Small folding scissors need a permanent pivot that holds their two blades together without side play yet lets them turn. Each blade is 1.48 mm thick, with a 3 mm hole countersunk at 90° to 4.6 mm on its outer face. When something hard is cut 8 mm from the pivot under a 40 N squeeze, about 280 N passes across it. Above the upper blade there is room for 6 mm of diameter, but a handle wall passes 0.1 mm under the lower blade's face when the tool is folded. It is carried in a pocket, in sweat and rain, and 200,000 are made a year.

With only 0.1 mm under the lower blade, nothing may stand out there. The rivet's tail is therefore upset into the countersink and ends flush. On top there is room, so a low dome 5.5 mm wide and 0.6 mm high gives the head a broad seat and a smooth face for the hand.

Under the dome is a second cone, 0.85 mm deep like the lower one, which fills the upper countersink. The cones centre both blades and draw them together, and setting stops when the faces bear without play. The shank is 2.9 mm, to enter the 3 mm holes freely. Its 6.6 mm² carries 280 N at about 42 MPa.

I choose 304 stainless, cold headed. It is soft enough to upset beside hardened blades and resists sweat.

CAD program (CadQuery, mm):

```python
"""Scissor rivet. Its tail is upset into the lower blade's countersink, until the blades bear on each other without play."""

import cadquery as cq

BLADE_T = 1.48
PIVOT_D = 2.9
PIVOT_SINK = 4.6
PIVOT_HEAD_D = 5.5
HEAD_H = 0.6

PIVOT_CONE = (PIVOT_SINK - PIVOT_D) / 2

grip = 2 * BLADE_T

rim = (PIVOT_HEAD_D / 2, HEAD_H - 0.12)
crown = (0.5, HEAD_H)

profile = (
    cq.Sketch()
    .polygon(
        [
            (0, -grip),
            (PIVOT_SINK / 2, -grip),
            (PIVOT_D / 2, PIVOT_CONE - grip),
            (PIVOT_D / 2, -PIVOT_CONE),
            (PIVOT_SINK / 2, 0),
            (PIVOT_HEAD_D / 2, 0),
            rim,
            crown,
            (0, HEAD_H),
            (0, -grip),
        ]
    )
    .vertices(cq.NearestToPointSelector((*rim, 0)))
    .fillet(0.4)
    .reset()
    .vertices(cq.NearestToPointSelector((*crown, 0)))
    .fillet(3)
    .reset()
)

result = cq.Workplane("XZ").placeSketch(profile).revolve(360, (0, 0, 0), (0, 1, 0))
```
